Design the crosspiece at the top of a serving robot's mast. Both arms hang from it, and the arms hold the tray out in front. The datum is the middle of the crosspiece, x sideways.

- Below its middle is the column's steel cap plate, 46 mm square, to which it is welded.
- A steel neck tube, 25 mm across, is welded upright on top of its middle.
- Each end receives a welded steel flange, 64 x 48 x 6 mm, whose outer face must lie at x = ±143. A 6 mm hole in the middle of each flange vents the crosspiece.
- Worst case: one arm takes everything. That is 130 N at x = 180, with a twist of 57 N m about the x axis.
- It is hidden under covers, indoors.
- Yearly need: 300.

Twist is the main load, and that calls for a closed section; a flat bar or an angle would wind up. Round tube would resist twist as well, but it touches the flat cap only along a line. Square tube lies flat and gets two straight 46 mm welds.

I take 25 × 25 × 2 mm tube in S235. Its wall encloses 23² = 529 mm², so 57 N m gives 57,000 / (2 × 529 × 2) = 27 MPa of shear. The 130 N act 157 mm outside the cap's edge: 20 N m on about 1,190 mm³, or 17 MPa of bending. Both are low for this steel.

The tube is 25 mm wide on a 46 mm cap, which leaves 10.5 mm on each side for the weld. The length is 2 × (143 - 6) = 274 mm. Two square saw cuts finish the piece; it needs no holes, since a hollow one breathes through the flanges while it is welded.

The part in build123d (millimetres):

```python
"""Shoulder bar. Drawn on end: its length runs along z from z = 0, and the brief's datum, its middle, lies at z = 137."""

from build123d import *

SIDE_X = 141  # where the cover round the bar ends, on each side
SHOULDER_GAP = 2
SHOULDER_X = SIDE_X + SHOULDER_GAP
BAR = 25
TUBE_WALL = 2
FLANGE_T = 6
BAR_END = SHOULDER_X - FLANGE_T
side = BAR
length = 2 * BAR_END

with BuildPart() as tube:
    with BuildSketch():
        RectangleRounded(side, side, 2 * TUBE_WALL)
        RectangleRounded(side - 2 * TUBE_WALL, side - 2 * TUBE_WALL, TUBE_WALL, mode=Mode.SUBTRACT)
    extrude(amount=length)

result = tube.part
```
